Please design the spacer that keeps the cooling duct open inside a transformer's low-voltage coil.

The coil is wound from aluminium foil in two packs, with a duct 16 mm wide between them. Foil and edge insulation together are 670 mm high; the finished coil, with its resin end seals, is 690 mm high. The foil itself is 640 mm high. Spacers are laid in upright during winding, 62 mm apart on the straight sides and further ones round the ends, 17 to a coil. Air at 40 °C rises between them without a fan, and the coil trips at 100 °C.

A short circuit presses the outer pack inward. Taking the whole estimated 0.3 MPa, one spacer carries 0.3 × 62 × 640 = 11.9 kN across the duct. Neighbouring turns differ by 11 V, so the spacer must not conduct.

With three coils in a transformer and 300 transformers a year, we need 15,300.

At 15,300 a year a constant section pays: a pultruded glass-fibre profile, which only has to be sawn to length. It doesn't conduct, so it can lie between turns.

The section is a dog-bone, 16 mm across the duct and 10 mm wide at its two heads, with a waist of 6 mm. The corners are chamfered by 2 mm, which leaves a flat 6 mm wide against each pack. Flats and waist therefore see the same stress in a short circuit: 11,900 / (6 × 640) = 3.1 MPa.

On the straight sides 52 mm stays open between the heads of neighbouring sticks for the rising air.

The length is 680 mm. It backs the full 670 mm of wound layers with 5 mm to spare at each end, and still stops 5 mm inside the finished coil.

The part in FreeCAD (millimetres):

```python
"""Duct stick."""

import FreeCAD as App
import Part
from FreeCAD import Vector

LV_DUCT = 16
STICK_L = 680
STICK_W = 10
STICK_WAIST = 6


def dog_bone():
    """A pultruded section; x lies across the duct."""
    x = LV_DUCT / 2
    y = STICK_W / 2
    waist = STICK_WAIST / 2
    depth = y - waist  # of the corner chamfers and the grooves
    groove = LV_DUCT / 4  # half the groove's width at its mouth

    half = [
        Vector(x, -waist, 0),
        Vector(x, waist, 0),
        Vector(x - depth, y, 0),
        Vector(groove, y, 0),
        Vector(groove - depth, waist, 0),
        Vector(-groove + depth, waist, 0),
        Vector(-groove, y, 0),
        Vector(-x + depth, y, 0),
    ]
    # The other half is the same, turned 180 degrees about z
    points = half + [Vector(-p.x, -p.y, 0) for p in half]
    return Part.Face(Part.makePolygon(points + [points[0]]))


section = dog_bone()
section.translate(Vector(0, 0, -STICK_L / 2))
stick = section.extrude(Vector(0, 0, STICK_L))

result = stick
Part.show(result)
```
